- Barrel of an air cylinder. Datum: its rear end.
- Piston: 17 mm long, with seals and a wear band for a 28.575 mm bore. It travels 160 mm and needs 1 mm to spare.
- Each end sits on a block with a spigot 28.43 mm wide and 4 mm long. The spigot's O-ring groove starts 0.8 mm from the block's shoulder.
- Four 6.35 mm tie rods run alongside, their axes 20.2 mm from the tube's. They press the blocks on the ends with about 6.2 kN.
- Pressure: 0.6 MPa in use and 1.0 MPa at most from the supply, 2 MPa in the cushions.
- A million double strokes at up to 500 mm/s.
- 1,000 needed each year.

The length adds up from the neighbours: 160 mm travel, 1 mm to spare, 17 mm piston and two 4 mm spigots make 186 mm.

Drawn 6063 tube comes with the bore we need, so the shop cuts it and faces both ends square. The outside is 31.75 mm, which leaves a 1.59 mm wall and 1.2 mm of air to the tie rods. At 2 MPa the hoop stress is 2 × 14.3 / 1.59 = 18 MPa. The clamping force puts 6,200 N / 119 mm² = 52 MPa on the narrowed ends.

Each mouth opens by 0.35 mm on the radius over 0.8 mm of length, to lead the seals in. The cone ends where the O-ring groove begins, so the ring seals on the full bore. Hard anodising, 25 µm thick, resists wear by the sliding seals.

The model, in FreeCAD:

```python
"""Tube."""

import FreeCAD as App
import Part
from FreeCAD import Vector

INCH = 25.4
BORE = 1.125 * INCH
TUBE_D, TUBE_L, TUBE_LEAD = 1.25 * INCH, 186, 0.8


def half_section(points):
    """The face that is revolved about Z."""
    corners = [Vector(r, 0, z) for r, z in points]
    return Part.Face(Part.makePolygon(corners + corners[:1]))


def from_far_end(points, length):
    return [(r, length - z) for r, z in reversed(points)]


TUBE_MOUTH = [(BORE / 2 + 0.35, 0), (BORE / 2, TUBE_LEAD)]

tube = half_section(
    [(TUBE_D / 2, TUBE_L), (TUBE_D / 2, 0)] + TUBE_MOUTH + from_far_end(TUBE_MOUTH, TUBE_L)
).revolve(Vector(0, 0, 0), Vector(0, 0, 1), 360)

result = tube
Part.show(result)
```
